Around a treatment couch's turntable, a fixed ring closes the floor and shows how far the couch has turned.

1. Inside it turns a disc of 760 mm diameter with an index line, which points away from the couch and, in the couch's middle position, lies square to the cross axis; outside, the floor plates have a round opening of 912 mm. All tops are flush.
2. It rests on twelve posts with M6 threads, on a circle of 872 mm, the first 15° from the cross axis.
3. The couch turns 95° each way from its middle position, to be read in steps of 5°.
4. The couch's arm passes less than 5 mm above it, so nothing may stand proud.
5. People step on it: allow 1 kN on one foot.
6. The floor is mopped daily.
7. There is 9.5 mm of room below floor level.

A flat ring of aluminium 6061-T6, 6.35 mm thick, fills the gap. It is 910 mm outside and 764 mm inside, which leaves 2 mm to the turning disc and 1 mm to the floor plates.

The posts are 228 mm apart along the circle. A foot of 1 kN between two of them bends the 73 mm wide ring with about 58 MPa, if its ends are taken as held.

One laser engraves the scale and cuts the outline, so the marks are true to the ring. There are 39 lines at 5°, from −95° to +95°, each 0.6 mm wide and 0.3 mm deep. They end at a radius of 417 mm, clear of the screw heads. The twelve screws are countersunk, because the couch's arm passes close above. Edges are broken by 0.3 mm for feet and mops.

All lines are alike. Without figures one would have to count up to 19 of them, and a miscount sets the patient at a wrong angle. So figures 10 mm high, as deep as the lines, stand outside every second line, from 0 in the middle to 90 each way. Their tops point outward: the index points away from the couch, so the figure beside it is upright to whoever looks from there. The screws, at 15°, 45° and 75°, lie between the figures, with more than 20 mm to spare.

The part in CadQuery (millimetres):

```python
"""Floor rim. z = 0 is its underside, so floor level is z = 6.35; x is the cross axis, and the scale's middle lies on +y, away from the couch."""

import math
import cadquery as cq


def polar(radius, degrees):
    return radius * math.cos(math.radians(degrees)), radius * math.sin(math.radians(degrees))


def circle_of(d, count, start=0.0):
    return [polar(d / 2, start + 360 * k / count) for k in range(count)]


P6 = 6.35
CLEAR = {3: 3.4, 4: 4.5, 5: 5.5, 6: 6.6, 8: 9, 10: 11, 12: 13.5, 16: 17.5, 20: 22, 24: 26}  # ISO 273
EDGE_BREAK = 0.3  # brushed onto the cut edges of covers and plates that a hand meets
TICK_W, TICK_DEEP = 0.6, 0.3
TURNTABLE_TRAVEL = 95
RIM_D = 910
DISC_D = 760
TICK_INNER, TICK_OUTER = 387, 417
TICK_FIRST, TICK_PITCH, TICK_COUNT = 90 - TURNTABLE_TRAVEL, 5, 39
FIGURE_SIZE, FIGURE_R = 14, 427  # type of this size has figures 10 high; the radius is that of their middles
RIM_POSTS = circle_of(872, 12, 15)


def engrave_figures(body, z):
    """Degrees from the scale's middle, outside every second line; their tops point outward, to be read from the couch."""
    for angle in range(-90, 91, 10):
        figure = cq.Workplane("XY").text(str(abs(angle)), FIGURE_SIZE, -TICK_DEEP, combine=False)
        middle = figure.val().BoundingBox().center
        figure = figure.translate((-middle.x, FIGURE_R - middle.y, z)).rotate((0, 0, 0), (0, 0, 1), angle)
        body = body.cut(figure)
    return body


part = (
    cq.Workplane("XY")
    .circle(RIM_D / 2)
    .circle(DISC_D / 2 + 2)
    .extrude(P6)
    .edges("%CIRCLE")
    .chamfer(EDGE_BREAK)
)
part = (
    part.faces(">Z")
    .workplane(origin=(0, 0, P6))
    .pushPoints(RIM_POSTS)
    .cskHole(CLEAR[6], 2 * 1.12 * 6, 90)
)
ticks = (
    cq.Workplane("XY", origin=(0, 0, P6))
    .polarArray((TICK_INNER + TICK_OUTER) / 2, TICK_FIRST, TICK_PITCH, TICK_COUNT, fill=False)
    .rect(TICK_OUTER - TICK_INNER, TICK_W)
    .extrude(-TICK_DEEP)
)
part = part.cut(ticks)

result = engrave_figures(part, P6)
```
